Under the thumb of a toy's remote sits a bought stick module, and it needs a cap: 400,000 a year. The cap also has to keep dirt and small fingers out of the hole in the remote's face, however the stick is tilted.

Measure from the stick's pivot. The lever is Ø4 with two flats 3 mm apart, and ends 17 mm up. It tilts 25° each way about two axes. The hole in the face is Ø20.2, with its inner edge about 10.1 mm up and its rim 10.6 mm up. Below that it flares to Ø23.5 at the face's underside, 8.2 mm up. Everything in the module that the cap could sweep over lies within 12.2 mm of the pivot. The cap goes on before the face does, and is pushed on by hand.

A dome centred on the pivot keeps the same gap to the face at every tilt, so the cap is a ball shell with a knob on top. Its outer radius is 13.6 mm, which passes the hole's edge with about 0.7 mm of room. With a 1.2 mm wall, the inside clears the module.

The hole's edge lies 45° off the upright stick. At 25° of tilt it faces a point 70° down the dome, so the skirt runs to 72°. On the diagonal the knob meets the hole's rim at about 26°.

The knob is 8.5 mm across, ends 22 mm above the pivot and has 12 teeth for grip. It is hollow, to avoid a thick lump that would sink in moulding. Four ribs inside leave an opening of 3.8 × 2.8 mm for the lever. They give 0.2 mm as it is pushed in, and stop on its end. ABS suits both the press fit and the finish.

CAD program (CadQuery, mm):

```python
"""Stick cap."""

import math
import cadquery as cq

CRUSH = 0.2
PIVOT, STICK_DOME_R, STICK_WALL, STICK_SKIRT = 20, 13.6, 1.2, 72
KNOB_D, KNOB_TOP, KNOB_TEETH = 8.5, 42, 12
LEVER_D = 4
LEVER_FLATS = 3
LEVER_TOP = 37


def lean(height, degrees):
    return height * math.tan(math.radians(degrees))


def block(x0, x1, wide, z0, z1, draft):
    """A block from x0 to x1, centred on y, that narrows from z0 to z1."""
    less = 2 * lean(abs(z1 - z0), draft)
    return (
        cq.Workplane("XY", origin=((x0 + x1) / 2, 0, z0))
        .rect(abs(x1 - x0), wide)
        .workplane(offset=z1 - z0)
        .rect(abs(x1 - x0) - less, wide - less)
        .loft(ruled=True)
    )


def stick_rim():
    """Radius and height of the dome's rim, from the pivot."""
    return STICK_DOME_R * math.sin(math.radians(STICK_SKIRT)), STICK_DOME_R * math.cos(math.radians(STICK_SKIRT))


def make_stick_cap():
    """About the stick's pivot."""
    top, neck, inner, (rim, low) = KNOB_TOP - PIVOT, KNOB_D / 2 + 0.15, STICK_DOME_R - STICK_WALL, stick_rim()
    bore, seat = KNOB_D / 2 - STICK_WALL, LEVER_TOP - PIVOT

    # four ribs grip the lever and stop on its end
    rib = block(-bore - 0.3, bore + 0.3, 1.1, top - 2, inner - 0.3, 0.5)
    lever = (
        cq.Workplane("XY", origin=(0, 0, seat))
        .rect(LEVER_D - CRUSH, LEVER_FLATS - CRUSH)
        .extrude(-seat)
    )
    ribs = rib.union(rib.rotate((0, 0, 0), (0, 0, 1), 90)).cut(lever)

    cap = (
        cq.Workplane("XZ")
        .moveTo(neck, math.sqrt(STICK_DOME_R ** 2 - neck ** 2))
        .radiusArc((rim, low), STICK_DOME_R)
        .lineTo(rim, low - 0.7)
        .lineTo(math.sqrt(inner ** 2 - (low - 0.7) ** 2), low - 0.7)
        .radiusArc((bore + 0.15, math.sqrt(inner ** 2 - (bore + 0.15) ** 2)), -inner)
        .lineTo(bore, top - 2.4)
        .lineTo(0, top - 2.4)
        .lineTo(0, top - 1.2)
        .lineTo(KNOB_D / 2 - 2.4, top - 1.2)
        .lineTo(KNOB_D / 2 - 1.6, top - 0.6)
        .lineTo(KNOB_D / 2 - 0.5, top - 0.6)
        .lineTo(KNOB_D / 2, top - 1.1)
        .close()
        .revolve(360, (0, 0), (0, 1))
    )

    tooth = block(-0.5, 0.5, 0.9, top - 0.6, top, 15).val()
    teeth = (
        cq.Workplane("XY")
        .polarArray(KNOB_D / 2 - 1.05, 0, 360, KNOB_TEETH)
        .eachpoint(lambda loc: tooth.moved(loc))
    )  # thumb grip
    return cap.union(teeth).union(ribs)


result = make_stick_cap()
```
